- Rear shell of a drone's ball-shaped camera housing, which tilts between the arms of a yoke.
- Datum: the ball's centre; x along the tilt axis, z toward the lens, mm.
- The front shell meets it at z = 0: radius 40 outside, flats at x = ±36, and screw posts at (−1, ±27).
- The camera, 32 × 36 × 44, is centred at x = −1 and reaches back to z = −22. It has ears 2 thick at the same two screws, between z = −2 and 0.
- The front shell also carries a tilt motor, 28 across, from x = 23 outward, and a bearing boss, 22 across, from x = −36 to −28.5. Both lie on the tilt axis, so half of each stands into this part.
- The yoke leaves a room of radius 42, with flat faces at x = ±36.5.
- Sun, spray, vibration. 50 a year.

The shell carries on the front's sphere: 40 mm radius, 2 mm wall, flats at ±36 mm. That leaves 2 mm to the yoke round the ball and 0.5 mm at its flats. The camera's rear corners lie 33 mm from the centre, inside the 38 mm of the inner wall.

Two posts end at z = −2. They press the camera's ears against the front shell's posts, so the same two screws close the ball and hold the camera. The screw heads sit deep in the posts, at z = −6. This leaves 4 mm of plastic under each head and lets a 13 mm thread-forming screw reach 7 mm into the front.

Half-round cut-outs clear the motor by 1 mm and the bearing boss by 0.2 mm, so the shell goes on last and disturbs neither. It is printed in ASA for sunlight, in fine 0.15 mm layers, because the domed surface shows its steps.

The model, in CadQuery:

```python
"""Ball back."""

import cadquery as cq

CLEAR = {2: 2.4, 2.5: 2.9, 3: 3.4}  # ISO 273 clearance holes
WALL = 2
BALL_R = 40
BALL_FLAT = 36
LENS_Z = 37.5
BALL_SCREW_Y = 27
CAMERA_X = -1
SMALL_MOTOR = (28, 14.5, 4, 11)
ROTOR_SINK = 1
YOKE_IN = 36.5


def ball_body(wall=0):
    """The camera ball about its pitch axis x, looking along +z."""
    flats = cq.Workplane("XY", origin=(0, 0, LENS_Z - 1.5 * wall)).rect(
        2 * (BALL_FLAT - wall), 100
    ).extrude(-100)
    return (
        cq.Workplane("XY")
        .sphere(BALL_R - wall)
        .rotate((0, 0, 0), (0, 1, 0), 90)
        .intersect(flats)
    )


BALL_SCREWS = [(CAMERA_X, y) for y in (-BALL_SCREW_Y, BALL_SCREW_Y)]
PITCH_MOTOR_X = YOKE_IN + ROTOR_SINK - SMALL_MOTOR[1]
BEARING_BOSS = (22, 7.5)

motor = (
    cq.Workplane("YZ", origin=(PITCH_MOTOR_X, 0, 0))
    .circle(SMALL_MOTOR[0] / 2 + 1)
    .extrude(30)
)
ball_half = (
    ball_body()
    .cut(ball_body(WALL))
    .intersect(cq.Workplane("XY").rect(100, 100).extrude(-50))
    .cut(motor)
)

inside = (
    cq.Workplane("XY", origin=(0, 0, -2))
    .pushPoints(BALL_SCREWS)
    .circle(4)
    .extrude(-BALL_R)
    .intersect(ball_body(WALL / 2))
)
bearing = (
    cq.Workplane("YZ", origin=(-BALL_FLAT, 0, 0))
    .circle(BEARING_BOSS[0] / 2 + 0.2)
    .extrude(BEARING_BOSS[1], both=True)
)
under = cq.Workplane(cq.Plane(origin=(0, 0, -BALL_R), xDir=(1, 0, 0), normal=(0, 0, -1)))
shell = (
    ball_half.union(inside)
    .cut(bearing)
    .copyWorkplane(under)
    .pushPoints(BALL_SCREWS)
    .cboreHole(CLEAR[2], 2 * 2.4, BALL_R - 6, BALL_R)
)

result = shell
```
